Please design the cover over a gearhead's output bearing. A hub of 30 mm diameter turns through it and must never touch it: the gearhead's own bearings carry the hub.

It sits on a flat 12 mm plate. Measured from the hub's axis, that plate has a 40 mm bore, of which the upper 9 mm are free, and four M4 threads at (±24, ±24). Four M5 cap screws on a 52 mm circle, at 45 degrees, are sunk in the plate under the cover. The fitter wants to reach their 4 mm sockets with the cover on. Parts hanging from the crank sweep round 20 mm above the plate. It carries no load, is used indoors, and only one is made.

Clearance to the hub decides how this part is located. A 31 mm bore leaves 0.5 mm all round, and screws in clearance holes alone could use up half of it. So a 3 mm spigot of 39.98 mm enters the plate's 40 mm bore and centres the cover.

It is milled from 6061: spigot, outline and holes from below, then the top. A 64 mm square covers the four M4 screws with 8 mm outside their centres. At 8 mm thick, the heads can be sunk 3.5 mm and still leave 4.5 mm to clamp, and the top stays 12 mm below the sweeping parts.

Four plain 5 mm holes stand over the gearhead's screws and pass a 4 mm key. They come close to the counterbores beside them: 7.9 mm between centres leaves a web of 0.9 mm. That is thin, but it carries nothing.

The part in build123d (millimetres):

```python
"""Bearing flange. The hub's axis is z; z = 0 is the cover's top, and the plate's top lies at z = -8."""

import math
from build123d import *

SLIP = 0.02  # taken off a shaft or spigot that slides in
LEAD = 0.5  # lead-in chamfer
SMALL_LEAD = 0.3
CLEAR = {3: 3.4, 4: 4.5, 5: 5.5, 6: 6.6}
HEAD_BORE = 9
PAN_SEAT = 3.5
FLANGE_W, FLANGE_T, FLANGE_SCREW_PITCH, ACCESS_D = 64, 8, 48, 5
FLANGE_SPIGOT, FLANGE_BORE = 3, 31  # the flange covers the gearhead's output bearing, and the hub runs clear of it
GEAR_PILOT = 40
GEAR_PCD = 52
UP, DOWN = (Align.CENTER, Align.CENTER, Align.MIN), (Align.CENTER, Align.CENTER, Align.MAX)


def polar(start, radius, angle):
    return (start[0] + radius * math.cos(math.radians(angle)), start[1] + radius * math.sin(math.radians(angle)))


def corners(pitch_x, pitch_y, centre=(0, 0)):
    return [(centre[0] + i * pitch_x / 2, centre[1] + j * pitch_y / 2) for i, j in ((-1, -1), (-1, 1), (1, 1), (1, -1))]


O = (0, 0)
FLANGE_SCREWS = corners(FLANGE_SCREW_PITCH, FLANGE_SCREW_PITCH)
GEAR_SCREWS = [polar(O, GEAR_PCD / 2, 45 + 90 * k) for k in range(4)]


def stack(steps, z=0):
    """Round steps (diameter, length), one on the other, from z upward."""
    for diameter, length in steps:
        with Locations((0, 0, z)):
            Cylinder(diameter / 2, length, align=UP)
        z += length


def bore(diameter, depth, lead=LEAD):
    """A hole down from the current locations, with a lead-in at its mouth."""
    Cylinder(diameter / 2, depth, align=DOWN, mode=Mode.SUBTRACT)
    if lead:
        Cone(diameter / 2, diameter / 2 + lead, lead, align=DOWN, mode=Mode.SUBTRACT)


def rims(builder, *wanted):
    """The round edges about the z axis, each given as (diameter, z)."""
    rounds = builder.edges().filter_by(GeomType.CIRCLE)
    return [e for e in rounds for d, z in wanted if abs(2 * e.radius - d) < 1e-3 and (e.arc_center - Vector(0, 0, z)).length < 1e-3]


with BuildPart() as flange:
    Box(FLANGE_W, FLANGE_W, FLANGE_T, align=DOWN)
    stack([(GEAR_PILOT - SLIP, FLANGE_SPIGOT)], -FLANGE_T - FLANGE_SPIGOT)
    chamfer(rims(flange, (GEAR_PILOT - SLIP, -FLANGE_T - FLANGE_SPIGOT)), LEAD)
    bore(FLANGE_BORE, FLANGE_T + FLANGE_SPIGOT, SMALL_LEAD)
    with Locations(*FLANGE_SCREWS):
        CounterBoreHole(CLEAR[4] / 2, HEAD_BORE / 2, PAN_SEAT)
    with Locations(*GEAR_SCREWS):
        Hole(ACCESS_D / 2)  # lets a key reach the gearhead's screws

result = flange.part
```
